We need the near half of a striking forearm, split on its centre plane. From the elbow axis, x runs toward the heel, z up and w outward (mm).

- Elbow: M4 screw with a lock nut inside and a plain nut outside. The link's tongue reaches w = 12.6, plus a 0.8 washer.
- Stop: a rubber buffer, 10 × 8 × 5, in the heel, the middle of its face at (13.6, 9.4), meets the link at 88° of opening with 200 N.
- Spring cord, 0.7 thick: tied at (24.8, 13.4), about 6 N.
- Latch servo: case 22.8 × 12.2, shaft downward at (−34.3, −17.7), tilted 5°. Two M2 screws, 28 apart, lie in the split. Its lead leaves at the heel end, through the underside, and ends in a plug 7.8 × 2.6 that must pass too.
- Catch hook: comes down outside the flank to (−30, −18), reaches in to w = 23.3, undercut 9°, and holds 20 N. PTFE tape, 0.25 thick, covers the lip that it bears on.
- Tip: broad like the larva's, about 215 ahead of the axis. Folded, it presses up against the head with 5 N.
- Far half: glued on, with two 3 × 12 dowels across the split.

The arm is thrown at every strike, so keep it light. Two a year.

Light but strong at one end: that decides the build. The half is a PLA print, laid on its split face, with 2 mm walls round a hollow and three 2 mm ribs. The prong then hangs 13.6 mm above the bed and is printed on support. The print is filled to 60% because heel and fork take the blow.

The prong starts at w = 13.6 and is 10.4 mm thick at the pivot, less a pocket that keeps the lock nut from turning. A web joins it to the opposite prong at the root. The buffer sits flush in a pocket with 1.4 mm free at each end, since squeezed rubber has to bulge somewhere.

The ledge for the hook is 14 mm long. Its underside rises inward by 14°, more than the hook's 9°, so only the rounded outer lip bears and the hook is drawn in.

The servo's screws lie in the seam, where self-tapping screws would wedge the halves apart. They go into captive M2 nuts instead. Toward the tip the body bends down and widens to about 72 mm over both halves.

The part in CadQuery (millimetres):

```python
"""Near forearm half."""

import math
import cadquery as cq

M4_NUT = 7
M4_NUT_H = 3.2
LOCK_NUT_H = 5
WASHER_T = 0.8
M2_NUT = 4
M2_NUT_H = 1.6
DOWEL_L = 12
PIVOT_HOLE = 4.3
DOWEL_HOLE = 3.2
M2_HOLE = 2.2
PILOT_DEPTH, DOWEL_BOSS, RIB = 7, 7.6, 2
LEAD_IN = 0.4
POINT = 0.3  # a print's sharp ends are broken by this much
END_PLAY = 0.6  # under a dowel
SERVO_L, SERVO_W, SERVO_AXIS = 22.8, 12.2, 6.1  # case, and the axis from its nearer end
SERVO_PITCH = 28
SERVO_UP, SERVO_DOWN = 6.8, 15.9
SERVO_PLAY, SERVO_END_PLAY = 0.5, 1.15  # window over case: across and along
LATCH_GAP = 2.8
BRIDGE_EDGE, BRIDGE_ROOT, LEAD_BAY_L, LEAD_BAY_W = 3, 5, 4, 6
SERVO_MID = SERVO_AXIS - SERVO_L / 2
SERVO_SCREWS = [SERVO_MID - SERVO_PITCH / 2, SERVO_MID + SERVO_PITCH / 2]
NUT_SEAT_D = 9
NUT_PAD = 2
TONGUE_W = 12.6
LATCH_TILT = 5
BELLY_KINK, BELLY_END = (-54, -16), -14.5
LATCH_X = -34.3


def belly_z(x):
    return BELLY_KINK[1] - (x - BELLY_KINK[0]) * math.tan(math.radians(LATCH_TILT))


HEEL_TOP = [(-0.7, 7.2), (21, 10.5)]
FOREARM_ROWS = [  # top edge, shoulder, crease and bottom edge, tip first
    [(-215.5, 27, -27.4), (-214.1, 28, -28.4), (-209.9, 28, -31.4), (-205, 28, -34.9)],
    [(-211, 27, -20.3), (-208, 36, -24), (-203, 36, -28), (-197.6, 36, -32.3)],
    [(-206.5, 27, -13), (-200.5, 35, -11), (-195.5, 35, -21), (-190, 34.7, -29.4)],
    [(-175.2, 30, 2), (-175, 32, 1.7), (-177, 32.5, -8), (-181, 33, -26)],
    [(-166.2, 25.4, 8.2), (-166, 26, 7.8), (-168, 26, -2.8), (-159, 23, BELLY_KINK[1])],
    [(-161, 25.2, 8.6), (-161, 25.8, 8.2), (-161, 25.7, -3), (-155, 22.8, BELLY_KINK[1])],
    [(-58.5, 20.9, 13.2), (-58.5, 21.5, 12.8), (-58, 21.5, -5), (BELLY_KINK[0], 19, BELLY_KINK[1])],
    [(-16, 19.9, 0.4), (-16, 20.5, 0), (-17, 20.5, -7), (BELLY_END, 20.5, belly_z(BELLY_END))],
    [(-8.5, 21.9, 5.9), (-8.5, 22.5, 5.5), (-8, 22.5, -6), (-6, 22.5, -14.8)],
    [(HEEL_TOP[0][0], 24.4, HEEL_TOP[0][1]), (-0.5, 25, 6.8), (0.9, 25, -2), (2.4, 25, -10.4)],
    [(27.75, 17, 11.5), (28, 18, 11), (29.5, 18, 8), (31.3, 18, 4.4)]]
FOREARM_ROOM = [  # its hollow, inside walls of 2 mm: upper corner, crease and lower corner
    [(x, w, z) for w, z in corners] for x, corners in [
        (-204, [(24, -14.8), (32, -20), (27, -32)]), (-196, [(31.5, -11), (32.8, -20), (33, -29.4)]), (-180, [(30, -2.8), (30.4, -10), (30, -23.2)]),
        (-168, [(23.7, 4.5), (23.9, -3), (23.8, -17.8)]), (-159, [(23.6, 6.6), (23.6, -3), (21, -14)]), (-60, [(19.5, 11), (19.5, -5), (17.4, -14)])]]
LATCH_ROOM, LATCH_ROOM_W = [(-61, -9), (-61, 10.8), (-58.5, 10.8), (-21, -0.3), (-21, -9)], 18
FOREARM_RIBS = (-185, -125, -68)
FORK_IN = TONGUE_W + WASHER_T + 0.2
FORK_THROAT = [(-16, 5), (-16, 0), (-9, -4), (-9, -13), (-16, -20)]  # a web carries the prongs' roots past the neck
FORK_SEAT_W = 24
NUT_POCKET_PLAY = 0.2
HEEL_LUG, HEEL_LUG_W = [(21, 10), (24.3, 17.4), (26.6, 16.8), (28.6, 10)], 17
BUFFER_L = 10
BUFFER_H = 8
BUFFER_T = 5
BUFFER_AT, BUFFER_ROOM = -7.5, 1.4  # its middle from the lug's foot, and room to bulge at each end
HEEL_EYE, HEEL_EYE_D = (24.8, 13.4), 2
LEDGE_FROM, LEDGE_TO, LEDGE_H, LEDGE_W, LEDGE_CHAMFER = -3.6, 10.4, 4.6, 24.5, 0.8  # from the latch servo's axis, over the tape
LEDGE_ROOT_W, LEDGE_RELIEF, LIP_R = 19, 14, 0.35  # its underside rises inward by so many degrees, so that only the lip bears
LATCH_NUT_SUNK = 1.4  # the latch servo's nuts lie so far behind its ears
LEAD_SLOT, LEAD_SLOT_W = [(12.4, 1), (12.4, -7), (9, -10), (9, -14), (13, -14), (16, -9), (16, -1.5), (18.5, 1)], 7.8  # from the latch servo's axis; passes the plug
FOREARM_DOWELS = [(FOREARM_RIBS[0], -14), (FOREARM_RIBS[-1], 0)]
TAPE = 0.25


def bearing(a, b):
    return math.degrees(math.atan2(b[1] - a[1], b[0] - a[0]))


def turned(x, z, angle=0):
    """A place in the side view, turned anticlockwise."""
    return cq.Location((x, 0, z), (0, 1, 0), -angle)


def flank(w):
    """The side view's sketch plane, w out from the centre plane on the near side."""
    return cq.Workplane("XZ", origin=(0, -w, 0))


def faceted(rows):
    """The near half of a body whose corners run straight from row to row."""
    loops = [[(row[0][0], 0, row[0][2]), *((x, -w, z) for x, w, z in row), (row[-1][0], 0, row[-1][2])] for row in rows]
    return cq.Workplane(obj=cq.Solid.makeLoft([cq.Wire.makePolygon(loop, close=True) for loop in loops], True))


def blunted(part, up):
    """The block that breaks a piece's points: fore and aft, and by up above and below."""
    box = part.val().BoundingBox()
    return cq.Workplane().box(box.xlen - 2 * POINT, box.ylen + 2, box.zlen - 2 * up).translate(box.center)


def over_corners(flats):
    """A hexagon's width over its corners, from that over its flats."""
    return flats / math.cos(math.radians(30))


def sunk_hole(d, depth):
    """A hole with its lead-in, from y = 0 down."""
    r = d / 2
    outline = [(0, 1), (r + LEAD_IN, 1), (r + LEAD_IN, 0), (r, -LEAD_IN), (r, -depth), (0, -depth)]
    return cq.Workplane("XY").polyline(outline).close().revolve(360, (0, 0, 0), (0, 1, 0))


def servo_window(gap, screw_hole):
    """The window for a servo's case, the bay for its lead and the holes of its two screws, from the ears' seat down."""
    length, width, depth = SERVO_L + SERVO_END_PLAY, SERVO_W + SERVO_PLAY + gap, SERVO_DOWN + SERVO_PLAY
    window = (
        cq.Workplane("XY", origin=(SERVO_MID, gap / 2, SERVO_UP))
        .rect(length + 2 * LEAD_IN, width + 2 * LEAD_IN)
        .workplane(offset=-SERVO_UP)
        .rect(length + 2 * LEAD_IN, width + 2 * LEAD_IN)
        .workplane(offset=-LEAD_IN)
        .rect(length, width)
        .workplane(offset=LEAD_IN - depth)
        .rect(length, width)
        .loft(ruled=True)
    )
    end = SERVO_MID + length / 2
    corners = [(0, -BRIDGE_EDGE), (end, -BRIDGE_EDGE), (end + LEAD_BAY_L, -BRIDGE_ROOT), (end + LEAD_BAY_L, -depth), (0, -depth)]
    bay = cq.Workplane("XZ").polyline(corners).close().extrude(LEAD_BAY_W / 2, both=True)
    screws = (
        cq.Workplane("XY", origin=(0, 0, -PILOT_DEPTH))
        .pushPoints([(x, 0) for x in SERVO_SCREWS])
        .circle(screw_hole / 2)
        .extrude(PILOT_DEPTH + 1)
    )
    return window.union(bay).union(screws)


def latch_ledge(inset):
    """The ledge along the forearm, from the latch servo's origin."""
    rise = (LEDGE_W - LEDGE_ROOT_W) * math.tan(math.radians(LEDGE_RELIEF))
    section = [(LEDGE_ROOT_W, -LEDGE_H), (LEDGE_W - LEDGE_CHAMFER, -LEDGE_H), (LEDGE_W, LEDGE_CHAMFER - LEDGE_H), (LEDGE_W, 0), (LEDGE_ROOT_W, -rise)]
    return (
        cq.Workplane("YZ", origin=(LEDGE_FROM, 0, 0))
        .polyline(section)
        .close()
        .offset2D(-inset)
        .extrude(LEDGE_TO - LEDGE_FROM)
        .faces(">Y")
        .edges("|X")
        .fillet(LIP_R - inset)
    )


LATCH_IN_FOREARM = turned(LATCH_X, belly_z(LATCH_X), -LATCH_TILT) * cq.Location((0, 0, 0), (1, 0, 0), 180)  # z down, y toward the near side
HEEL_IN_FOREARM = turned(*HEEL_TOP[1], bearing(*HEEL_TOP))  # the lug's foot, x along the heel's top
FAR_OUT = 60  # beyond any piece's flank

forearm = faceted(FOREARM_ROWS)
forearm = forearm.intersect(blunted(forearm, POINT))

# hollow, parted by ribs that carry the dowels
ribs = flank(0).pushPoints([(x, 0) for x in FOREARM_RIBS]).rect(RIB, 2 * FAR_OUT).extrude(FAR_OUT)
bosses = flank(0).pushPoints(FOREARM_DOWELS).circle(DOWEL_BOSS / 2).extrude(FAR_OUT)
room = (
    faceted(FOREARM_ROOM)
    .union(flank(0).polyline(LATCH_ROOM).close().extrude(LATCH_ROOM_W))
    .cut(ribs)
    .cut(bosses)
)
forearm = forearm.cut(room)

# the fork's slot
forearm = forearm.cut(flank(0).polyline([*FORK_THROAT, (FAR_OUT, -FAR_OUT), (FAR_OUT, FAR_OUT)]).close().extrude(FORK_IN))

# lug for the heel cord
forearm = forearm.union(flank(FORK_IN).polyline(HEEL_LUG).close().extrude(HEEL_LUG_W - FORK_IN))
forearm = forearm.cut(flank(0).moveTo(*HEEL_EYE).circle(HEEL_EYE_D / 2).extrude(HEEL_LUG_W))

# pocket for the buffer, which the link's shoulder enters
buffer_pocket = (
    flank(0)
    .moveTo(BUFFER_AT, 0)
    .rect(BUFFER_L + 2 * BUFFER_ROOM, 2 * BUFFER_H)
    .extrude(FORK_IN + BUFFER_T)
    .edges("|Y")
    .fillet(BUFFER_ROOM)
)
forearm = forearm.cut(buffer_pocket.val().moved(HEEL_IN_FOREARM))

# ledge for the catch arm's hook
forearm = forearm.union(latch_ledge(TAPE).val().moved(LATCH_IN_FOREARM))

forearm = forearm.cut(servo_window(LATCH_GAP, M2_HOLE).val().moved(LATCH_IN_FOREARM))

# pockets for the servo's nuts: its screws lie in the seam, and must not spread it
nut_pockets = (
    cq.Workplane("XY", origin=(0, 0, -LATCH_NUT_SUNK))
    .pushPoints([(x, 0) for x in SERVO_SCREWS])
    .polygon(6, over_corners(M2_NUT + NUT_POCKET_PLAY))
    .extrude(-M2_NUT_H - NUT_POCKET_PLAY)
)
forearm = forearm.cut(nut_pockets.val().moved(LATCH_IN_FOREARM))

# slot for the latch servo's lead
lead_slot = cq.Workplane("XZ").polyline(LEAD_SLOT).close().extrude(LEAD_SLOT_W, both=True)
forearm = forearm.cut(lead_slot.val().moved(LATCH_IN_FOREARM))

# flat seat for the outer nut, on a pad
forearm = forearm.cut(flank(FORK_SEAT_W).circle(NUT_SEAT_D / 2).extrude(M4_NUT_H))
forearm = forearm.union(flank(FORK_SEAT_W).circle(NUT_SEAT_D / 2).extrude(-NUT_PAD))

# pocket for the lock nut
forearm = forearm.cut(
    flank(0).polygon(6, over_corners(M4_NUT + NUT_POCKET_PLAY)).extrude(FORK_IN + LOCK_NUT_H + NUT_POCKET_PLAY)
)

forearm = forearm.cut(sunk_hole(PIVOT_HOLE, FORK_SEAT_W).rotate((0, 0, 0), (0, 0, 1), 180).translate((0, -FORK_SEAT_W, 0)))
for x, z in FOREARM_DOWELS:
    forearm = forearm.cut(sunk_hole(DOWEL_HOLE, DOWEL_L / 2 + END_PLAY).translate((x, 0, z)))

result = forearm
```
